On a toy quadcopter, each rotor needs a guard that meets a flat wall before the blades do. Datum: rotor axis, x outward along the arm, z = 0 on the flat top of the gear housing.

- Housing top: flat to 13 mm in radius, with a collar 12 mm across and 9 mm high round the axis.
- Fixing points in it: a boss for a 1.7 mm screw at x 11.5, driven from above, and two 1.9 mm holes at radius 10.5, 40° either side of x.
- Propeller: 132 mm across. Its blades come down to z 15 near the hub and z 21 at the tips.
- Walls come from up to 51° either side of x. A push of 1 N anywhere must not let the wall reach the blades.
- The customer replaces it with a screwdriver.
- One design for all four arms; 400,000 a year.

A wall can come from 51° to either side, so the rim is an arc of 60° each way, ending in 5.4 mm balls that leave no sharp tips. Its middle line runs 77 to 82 mm from the axis, and it stands 14 mm outside the blade tips at its ends.

I mould it in polypropylene, which bends and comes back. The tool parts along the middle of every bar, so round bars need no side cores.

Four spokes pass under the blades. They are stoutest, 3.3 mm, just after the root, where a knock from above or below bends them most, and taper to 2.3 mm at the rim. A push on an end bends the outer spoke most at its knee, where it is 2.6 mm thick: 1 N gives at most 20 MPa there, and polypropylene yields at about 30 MPa. I estimate that 1 N moves the rim's middle by 1 mm and an end by 8 mm, which leaves 6 mm to the blades; this needs a test.

The root is a crescent, 2.2 mm thick, that lies round the collar. One screw holds it, with 1.3 mm of plastic under the head, and two pegs stop it from turning. Both halves are alike, so it fits every arm.

The part in CadQuery (millimetres):

```python
"""Guard. Heights are counted from the floor, 80 mm below the flat top of the housing."""

import math
import cadquery as cq

POD_TOP = 80
COLLAR_R = 6
INNER_SPOKE = [(6, 9, 81.4), (18, 14, 81.5), (31, 19, 82.2), (46, 23.6, 84), (60, 27, 87.2)]
OUTER_SPOKE = [(5, 11.4, 81.4), (17.5, 16.4, 81.5), (30, 22, 82.2), (42, 28, 84), (52.5, 34, 87)]
RIM = [(0, 79.3, 93.8), (9, 80, 94.4), (17, 81.8, 95.8), (24, 79.8, 93.9), (31, 78.8, 93), (38, 78.8, 93.5), (45, 79.3, 94.8), (52, 78, 95.6), (60, 77.3, 97.6)]  # angle, radius, height
RIM_PEAKS = (2, 6)  # the rows where the spokes end
SPOKE_SIZES = [(0, 2.6), (12, 3.3), (55, 2.7), (100, 2.3)]  # per cent of the way out, diameter: stoutest where it leaves the root
RIM_WIDE, RIM_THICK, RIM_TILT, BALL_D = 3.7, 1.9, 50, 5.4
ROOT_R, ROOT_THICK, ROOT_HALF_ANGLE, GUARD_SCREW_X = 15.2, 2.2, 82, 11.5
GUARD_SEAT = POD_TOP + 1.3  # of the screw's head
GUARD_PEG_D, GUARD_PEG_HIGH, GUARD_PEG_R, GUARD_PEG_ANGLE = 1.8, 1.6, 10.5, 40
SCREWS = {1.7: (3.2, 1.4, 3.5, 1.9, 1.3), 1.4: (2.7, 1.15, 3.0, 1.6, 1.1), 1.2: (2.3, 1.0, 2.6, 1.3, 1.0)}
LEAD_IN = 0.3


def polar(radius, degrees):
    return radius * math.cos(math.radians(degrees)), radius * math.sin(math.radians(degrees))


def even(rows, count, sized=5):
    """So many rows at even steps, on curves that pass through the given ones and never overshoot them."""
    steps = [math.hypot(b[0] - a[0], max(abs(v - u) for u, v in zip(a[1:sized], b[1:sized]))) for a, b in zip(rows, rows[1:])]
    rates = [[(v - u) / h for u, v in zip(a, b)] for a, b, h in zip(rows, rows[1:], steps)]
    slopes = [rates[0], *([2 * p * q / (p + q) if p * q > 0 else 0 for p, q in zip(a, b)] for a, b in zip(rates, rates[1:])), rates[-1]]
    out = []
    for i in range(count):
        s, k = i * sum(steps) / (count - 1), 0
        while k < len(steps) - 1 and s > steps[k]:
            s, k = s - steps[k], k + 1
        t, h = s / steps[k], steps[k]
        out.append([(1 + 2 * t) * (1 - t) ** 2 * a + t * (1 - t) ** 2 * h * p + t * t * (3 - 2 * t) * b + t * t * (t - 1) * h * q for a, b, p, q in zip(rows[k], rows[k + 1], slopes[k], slopes[k + 1])])
    return out


def guard_pegs():
    return [polar(GUARD_PEG_R, side * GUARD_PEG_ANGLE) for side in (1, -1)]


def read_off(rows, at):
    """The second value of the rows, on straight lines between them, where the first is at."""
    k = min(max(sum(row[0] <= at for row in rows), 1), len(rows) - 1)
    (a, u), (b, v) = rows[k - 1], rows[k]
    return u + (v - u) * (at - a) / (b - a)


def bar(points, less):
    """A round, tapering bar through points that run outward along the arm; less flattens it."""
    wires = []
    for k, point in enumerate(points):
        way = cq.Vector(points[min(k + 1, len(points) - 1)]) - cq.Vector(points[max(k - 1, 0)])
        size = read_off(SPOKE_SIZES, 100 * k / (len(points) - 1))
        wires.append(cq.Wire.makeEllipse(size / 2, (size - less) / 2, cq.Vector(point), way, cq.Vector(0, 0, 1).cross(way)))
    return cq.Solid.makeLoft(wires)


def rim_point(angle, radius, z):
    return (*polar(radius, angle), z)


def spoke_line(points, peak):
    """The middle of a spoke: a bow from the root to the knee, and from there straight to a peak of the rim."""
    knee, end = cq.Vector(points[-1]), cq.Vector(rim_point(*RIM[peak]))
    steps = round((end - knee).Length / 3.5)
    return [*map(tuple, even(points, 17, 3)), *((knee + (end - knee) * (k / steps)).toTuple() for k in range(1, steps + 1))]


def rim_line():
    return even([(-angle, *rest) for angle, *rest in RIM[:0:-1]] + RIM, 49, 2)


def rim():
    wires = []
    for row in rim_line():
        across = cq.Vector(*polar(math.cos(math.radians(RIM_TILT)), row[0]), math.sin(math.radians(RIM_TILT)))
        along = cq.Vector(*polar(1, row[0] + 90), 0)
        wires.append(cq.Wire.makeEllipse(RIM_WIDE / 2, RIM_THICK / 2, cq.Vector(rim_point(*row)), along, across))
    return cq.Solid.makeLoft(wires)


# a crescent round the collar
root = (
    cq.Workplane("XY", origin=(0, 0, POD_TOP))
    .moveTo(*polar(COLLAR_R + 0.2, -ROOT_HALF_ANGLE))
    .lineTo(*polar(ROOT_R, -ROOT_HALF_ANGLE))
    .threePointArc((ROOT_R, 0), polar(ROOT_R, ROOT_HALF_ANGLE))
    .lineTo(*polar(COLLAR_R + 0.2, ROOT_HALF_ANGLE))
    .threePointArc((COLLAR_R + 0.2, 0), polar(COLLAR_R + 0.2, -ROOT_HALF_ANGLE))
    .close()
    .extrude(ROOT_THICK)
    .edges("|Z")
    .fillet(1.5)
    .faces(">Z")
    .workplane(origin=(GUARD_SCREW_X, 0, 0))
    .cboreHole(SCREWS[1.7][3], SCREWS[1.7][2], POD_TOP + ROOT_THICK - GUARD_SEAT, ROOT_THICK)
)

guard = root.union(cq.Workplane(obj=rim()))
for side in (1, -1):
    for points, peak, less in ((INNER_SPOKE, RIM_PEAKS[0], 0), (OUTER_SPOKE, RIM_PEAKS[1], 0.15)):
        spoke = bar([(x, side * y, z) for x, y, z in spoke_line(points, peak)], less)
        guard = guard.union(cq.Workplane(obj=spoke))
    ball = cq.Workplane("XY", origin=rim_point(side * RIM[-1][0], *RIM[-1][1:])).sphere(BALL_D / 2)
    guard = guard.union(ball)

# posts whose tips are chamfered
pegs = (
    cq.Workplane("XY", origin=(0, 0, POD_TOP))
    .pushPoints(guard_pegs())
    .circle(GUARD_PEG_D / 2)
    .extrude(-GUARD_PEG_HIGH)
    .faces("<Z")
    .edges()
    .chamfer(LEAD_IN)
)

result = guard.union(pegs)
```
